- A gloved hand turns this knob a quarter turn to lock or free a drone's battery door.
- Datum: the outer face of the latch cam, z outward along the knob's axis.
- The cam is 2 thick. Its hole is 8.2 round with two flats 6.2 apart, and its blade points square to those flats. When locked, the blade points sideways.
- An M4 screw with a washer holds the cam on from inside.
- The door has an 8.3 bore from z 0 to its outer face at z 13. An O-ring of 9 bore and 2.5 cord must seal there, squeezed to 2.
- The door's edge is 14 from the axis.
- The crew must see at a glance whether it is locked.
- Torque against the stops: about 1 N m.
- Rain and dust. 200 a year, two on each door.

Shaft, head and seal face share one axis, so the knob is turned from 6061-T6 bar; only the wing and the flats are milled.

The 8 mm shaft has 0.3 of play in the door. Its shoulder stands at z 15, 2 off the door, which squeezes the O-ring by a fifth.

At the inner end two flats, 6 apart, drive the cam. They are 1.8 long for a 2 mm cam, so the screw and washer clamp the cam against the step where the flats end, and don't bottom on the shaft. At 1 N m the flats bear about 60 MPa on average. The end is tapped M4, 9 deep.

The head is 22 across, which stays inside the door's edge. Its outer 7 mm are cut down to a wing 6 wide that a glove can pinch. The wing points the same way as the cam's blade, so it lies level when the door is locked.

The part in FreeCAD (millimetres):

```python
"""Latch knob. A quarter-turn knob whose wing lies level when it is locked; two flats drive the cam, which a screw holds against the shoulder at z = 0."""

import FreeCAD as App
import Part
from FreeCAD import Vector

TAP_DRILL = {3: 2.5, 4: 3.3}
HOOD_END = 180
GASKET_T = 2
DOOR_X = HOOD_END + GASKET_T
DOOR_T = 4
KNOB_D = 22
KNOB_HEIGHT = 10
KNOB_SHAFT = 8
KNOB_FLATS = 6
WING_WIDTH, WING_HEIGHT = 6, 7
CAM_X = 173
CAM_T = 2


def turned(profile):
    """A solid of revolution from (radius, place along the axis)."""
    points = [Vector(r, 0, s) for r, s in profile]
    face = Part.Face(Part.makePolygon(points + points[:1]))
    return face.revolve(Vector(0, 0, 0), Vector(0, 0, 1), 360)


def blind_thread(d, thread_depth, drill_depth):
    """A tapped hole that goes down from z = 0; the drill's depth is that of its point."""
    core = TAP_DRILL[d] / 2
    return turned([(0, 0), (d / 2, 0), (d / 2, -thread_depth), (core, -thread_depth), (core, 0.6 * core - drill_depth), (0, -drill_depth)])


KNOB_GAP = 2
KNOB_SHOULDER = DOOR_X + DOOR_T + KNOB_GAP - CAM_X
KNOB_FOOT = 0.2 - CAM_T
KNOB_TOP = KNOB_SHOULDER + KNOB_HEIGHT
KNOB_THREAD = (9, 12)
KNOB_PROFILE = [(KNOB_SHAFT / 2 - 0.3, KNOB_FOOT), (KNOB_SHAFT / 2, KNOB_FOOT + 0.3), (KNOB_SHAFT / 2, KNOB_SHOULDER), (KNOB_D / 2 - 0.5, KNOB_SHOULDER),
                (KNOB_D / 2, KNOB_SHOULDER + 0.5), (KNOB_D / 2, KNOB_TOP - 2), (KNOB_D / 2 - 2, KNOB_TOP)]

# At 30 degrees the seam of both end chamfers lies in material that is cut away
knob = turned([(0, KNOB_FOOT), *KNOB_PROFILE, (0, KNOB_TOP)]).rotated(Vector(0, 0, 0), Vector(0, 0, 1), 30)

cuts = []
for x in (-KNOB_FLATS / 2 - 4, KNOB_FLATS / 2):
    cuts.append(Part.makeBox(4, KNOB_SHAFT, CAM_T, Vector(x, -KNOB_SHAFT / 2, -CAM_T)))
for y in (-WING_WIDTH / 2 - KNOB_D, WING_WIDTH / 2):
    cuts.append(Part.makeBox(KNOB_D, KNOB_D, WING_HEIGHT, Vector(-KNOB_D / 2, y, KNOB_TOP - WING_HEIGHT)))
thread = blind_thread(4, *KNOB_THREAD).rotated(Vector(0, 0, 0), Vector(1, 0, 0), 180)
cuts.append(thread.translated(Vector(0, 0, KNOB_FOOT)))

result = knob.cut(cuts).removeSplitter()
Part.show(result)
```
